- Upright wall in the middle of a drone's battery bay. It carries the cargo latch and passes the cargo's weight up to the frame.
- Datum: the bay's centre, z = 0 at its underside, nose toward -y; the latch's mounting face is x = 0.
- Floor's top at z = 1.5, roof's underside at z = 76.5, door at y = -120, rear wall at y = 109. Packs leave x = ±27 free.
- Hook pivots: M5 at y = ±80, z = 17. Each hook pulls down with 58 N, 11 mm out from the face.
- Servo: body 40.4 x 20, centred at y = -10.1, z = 42, with M3 holes at 49.5 x 10.
- Lock switch: two M2 screws at y = -93.3, z = 34.25 and 43.75, to be set by 1 mm fore and aft.
- Frame standoffs: M4 at (-13, ±56), over the roof.
- Seat switches: 8 mm barrels down through the floor at (-13, ±70).
- Floor rivets: four of 3.2 mm at x = -13, y = -108, -30, 30 and 90.
- Door lanyard: a 1 mm steel wire that ends in the wall at y = -106, z = 16.
- Door screw: M4 at x = -12, z = 45. 30 a year.

The hooks pull down beside the wall, and the standoffs that hold it are above, so the part is a channel: a wall with a flange on the roof and one on the floor, both turned away from the latch. Each is 20.5 mm wide, enough for the fixings at x = -13.

At a pivot, 58 N x 11.75 mm from the middle of the sheet is 680 N·mm. Spread over 30 mm of a 1.5 mm wall, that is 680 / 11.25 = 60 MPa, well under the yield of 5052-H32.

- A third flange, 24 mm high at the front, holds a self-clinching nut for the door's screw.
- The servo sits in a window with 0.25 mm of play each side, its body between the flanges.
- The lock switch has slots 2 mm longer than its screws need, for setting.
- 9 mm holes in the lower flange let a driver reach the standoff screws.
- The forward one of two 22 mm holes passes the latch's wires. Its rim is bare, laser-cut sheet, and would chafe them as the drone shakes, so they wear a braided polyester sleeve where they pass. It is 30 mm long, slipped on before the latch is wired, and tied to the wires at both ends so that it stays in the hole.

Laser cutting places every latch hole in one setting. The wall is then bent and left bare.

CAD program (FreeCAD, mm):

```python
"""Keel. The wall between the packs: it carries the latch, and ties floor and roof together"""

import FreeCAD as App
import Part
from FreeCAD import Vector

M2_CLEAR = 2.4
M3_CLEAR = 3.4
M4_CLEAR = 4.5
M5_CLEAR = 5.3
RIVET_HOLE = 3.3
CLINCH_HOLE = 5.4
BAY_H = 78
BAY_FRONT = -120
BAY_T = 1.5
DOOR_SCREW = (-12, 45)
LANYARD_HOLE = 2
KEEL_LANYARD = (-106, 16)
KEEL_X, KEEL_EDGE, KEEL_REAR, KEEL_RIVET_X = 0, -20.5, 98, -13
KEEL_RIVETS = (-108, -30, 30, 90)
KEEL_HANGER_Y = 56
DRIVER_HOLE = 9
LATCH_Z = 42
HOOK_Y = 80
HOOK_Z = 17
HOOK_TIP = 5
SERVO_L = 40.4
SERVO_W = 20
SERVO_AXIS = 10.1
SERVO_HOLES = (49.5, 10)
SWITCH_Z = 39
SWITCH_PITCH = 9.5
SWITCH_REACH = 8.3
SWITCH_SET = 2
SEAT_SWITCH_Y = 70
SEAT_SWITCH_D = 8
SIDES = (1, -1)
CORNERS = ((1, 1), (-1, 1), (-1, -1), (1, -1))
INWARD, BACK, UP, DOWN = Vector(-1, 0, 0), Vector(0, 1, 0), Vector(0, 0, 1), Vector(0, 0, -1)


def four(x, y):
    return [(i * x, j * y) for i, j in CORNERS]


def outline(points):
    """A face from its corners; a square corner with a third number is rounded to that radius. The last corner stays sharp."""
    corners = [Vector(p[0], p[1], 0) for p in points]
    edges, end = [], corners[-1]
    for k, p in enumerate(points):
        corner = corners[k]
        if len(p) > 2:
            before = (corners[k - 1] - corner).normalize() * p[2]
            after = (corners[k + 1] - corner).normalize() * p[2]
            start = corner + before
            edges.append(Part.LineSegment(end, start).toShape())
            end = corner + after
            middle = corner + (before + after) * (1 - 0.5 ** 0.5)
            edges.append(Part.Arc(start, middle, end).toShape())
        else:
            edges.append(Part.LineSegment(end, corner).toShape())
            end = corner
    return Part.Face(Part.Wire(edges))


def fold(points, t):
    """The section of a sheet whose one face runs through square corners; the metal lies to its left, and bends have an inner radius of t."""
    spots = [Vector(x, y, 0) for x, y in points]
    ways = [(b - a).normalize() for a, b in zip(spots, spots[1:])]
    left = [Vector(-w.y, w.x, 0) * t for w in ways]
    first, last = spots[0] + left[0], spots[-1] + left[-1]
    near, far = [points[0]], [(first.x, first.y)]
    for k, p in enumerate(spots[1:-1]):
        outside = ways[k].cross(ways[k + 1]).z > 0
        inner = p + left[k] + left[k + 1]
        near.append((p.x, p.y, t * (1 + outside)))
        far.append((inner.x, inner.y, t * (2 - outside)))
    return outline([*near, points[-1], (last.x, last.y), *far[::-1]])


def slot(y, z, length, d):
    """A slot through the keel's web, its length between centres along y."""
    r = d / 2
    a, b = y - length / 2, y + length / 2
    wire = Part.Wire([
        Part.LineSegment(Vector(KEEL_X, a, z - r), Vector(KEEL_X, b, z - r)).toShape(),
        Part.Arc(Vector(KEEL_X, b, z - r), Vector(KEEL_X, b + r, z), Vector(KEEL_X, b, z + r)).toShape(),
        Part.LineSegment(Vector(KEEL_X, b, z + r), Vector(KEEL_X, a, z + r)).toShape(),
        Part.Arc(Vector(KEEL_X, a, z + r), Vector(KEEL_X, a - r, z), Vector(KEEL_X, a, z - r)).toShape(),
    ])
    return Part.Face(wire).extrude(INWARD * BAY_T)


def pierce(places, way, d, depth):
    """Holes that enter at each place and run that way."""
    return [Part.makeCylinder(d / 2, depth, place, way) for place in places]


FLOOR_RIVETS = [Vector(KEEL_RIVET_X, y, 0) for y in KEEL_RIVETS]
SEAT_SWITCHES = [Vector(KEEL_RIVET_X, s * SEAT_SWITCH_Y, 0) for s in SIDES]
DRIVER_HOLES = [Vector(KEEL_RIVET_X, s * KEEL_HANGER_Y, 0) for s in SIDES]
HANGER_PLACES = [Vector(KEEL_RIVET_X, s * KEEL_HANGER_Y, BAY_H) for s in SIDES]
DOOR_PLACE = Vector(DOOR_SCREW[0], BAY_FRONT, DOOR_SCREW[1])
SERVO_MID = SERVO_AXIS - SERVO_L / 2
SERVO_EARS = [Vector(KEEL_X, SERVO_MID + y, LATCH_Z + z) for y, z in four(SERVO_HOLES[0] / 2, SERVO_HOLES[1] / 2)]
SWITCH_Y = -HOOK_Y - HOOK_TIP - SWITCH_REACH
PIVOTS = [Vector(KEEL_X, s * HOOK_Y, HOOK_Z) for s in SIDES]

bend, top = BAY_FRONT + 2 * BAY_T, BAY_H - BAY_T

channel = fold([(KEEL_EDGE, BAY_T), (KEEL_X, BAY_T), (KEEL_X, top), (KEEL_EDGE, top)], BAY_T)
channel.Placement = App.Placement(Vector(0, bend, 0), App.Rotation(Vector(1, 0, 0), 90))
channel = channel.extrude(Vector(0, KEEL_REAR - bend, 0))

tab = fold([(KEEL_EDGE, BAY_FRONT), (KEEL_X, BAY_FRONT), (KEEL_X, bend + 2)], BAY_T)
tab.translate(Vector(0, 0, DOOR_SCREW[1] - 12))
tab = tab.extrude(Vector(0, 0, 24))

keel = channel.fuse(tab).removeSplitter()

window_l, window_w = SERVO_L + 0.5, SERVO_W + 0.5
window = Part.makeBox(BAY_T, window_l, window_w, Vector(KEEL_X - BAY_T, SERVO_MID - window_l / 2, LATCH_Z - window_w / 2))
window = window.makeFillet(0.8, [e for e in window.Edges if e.BoundBox.XLength > BAY_T / 2])

holes = [window]
holes += pierce([Vector(KEEL_X, 58, 51), Vector(KEEL_X, -58, 51)], INWARD, 22, BAY_T)  # the latch's wires pass the second, in a braided sleeve
holes += [slot(SWITCH_Y, SWITCH_Z + s * SWITCH_PITCH / 2, SWITCH_SET, M2_CLEAR) for s in SIDES]
holes += pierce([Vector(KEEL_X, *KEEL_LANYARD)], INWARD, LANYARD_HOLE, BAY_T)
for places, way, d in ((SERVO_EARS, INWARD, M3_CLEAR), (PIVOTS, INWARD, M5_CLEAR), (FLOOR_RIVETS, UP, RIVET_HOLE), (HANGER_PLACES, DOWN, M4_CLEAR), ([DOOR_PLACE], BACK, CLINCH_HOLE),
                       (DRIVER_HOLES, UP, DRIVER_HOLE), (SEAT_SWITCHES, UP, SEAT_SWITCH_D + 0.4)):
    holes += pierce(places, way, d, 2 * BAY_T)

result = keel.cut(holes)
Part.show(result)
```
